The left side guard of a gantry machine must stand with its inner face 45 mm outside the machine's upright, because the moving arm overruns the upright there; this piece bridges the distance. Guard and upright share four M4 screws on a rectangle 56 mm deep and 107 mm high. Taking the lower front screw as datum, the upright has a window from 35 mm ahead to 63 mm behind and from 20 to 96 mm up, which must be closed over a running belt that a technician wants to see. The upright's outer rear edge is rounded by 5 mm, and the rounding starts right at the window's edge. A moving plate passes 60 mm ahead of the datum, and the guard's weight turns about 6 N m on the four screws. Yearly need: 200.

Spacing, covering and seeing through can be one piece, so I make it a solid block of clear polycarbonate. Four separate tubes would space the guard but leave the belt open.

The block is 45 mm thick, 104 mm deep and 127 mm high. It overlaps the window by 4 mm in front, 2 mm behind, 31 mm below and 20 mm above. Behind, it laps over the upright's rounded edge and leaves a slit of 0.4 mm, too narrow for a finger. Its front face ends 39 mm ahead of the datum, 21 mm short of the moving plate.

Four 4.5 mm holes run right through for long screws that clamp guard and block to the upright together. The screws lie 60 mm from the middle of their pattern, so 6 N m puts about 6 / (4 × 0.06) = 25 N on each, which friction carries.

It is milled from block with 3 mm corners, and the holes are drilled in a jig. Milling leaves polycarbonate cloudy, so the two large faces must then be polished, or the belt can't be seen. At about 0.7 kg it is heavy for a spacer, which a fixed piece can afford.

The part in FreeCAD (millimetres):

```python
"""Wing spacer. Carries the left side guard (the wing), and closes the window over the belt.

The origin is the machine's: x points right, y back and z up. The datum, the lower front screw, meets the upright's outer face at (-444.5, 313, 420).
"""

import FreeCAD as App
import Part
from FreeCAD import Vector

LEFT = Vector(-1, 0, 0)
CLEAR = {3: 3.4, 4: 4.5, 5: 5.5, 6: 6.6}
HALF_W = 444.5
REAR_Y = 381
SERVICE_Y = (278, 376)
ARM_SET = 45
WING_Z = (403, 536)
WING_SCREWS = [(y, z) for y in (313, 369) for z in (420, 527)]


y0, y1 = SERVICE_Y[0] - 4, REAR_Y - 3
z0, z1 = WING_Z[0] + 6, WING_Z[1]
spacer = Part.makeBox(ARM_SET, y1 - y0, z1 - z0, Vector(-HALF_W - ARM_SET, y0, z0))
spacer = spacer.makeFillet(3, [e for e in spacer.Edges if e.BoundBox.XLength > ARM_SET / 2])

for y, z in WING_SCREWS:
    spacer = spacer.cut(Part.makeCylinder(CLEAR[4] / 2, ARM_SET, Vector(-HALF_W, y, z), LEFT))

result = spacer
Part.show(result)
```
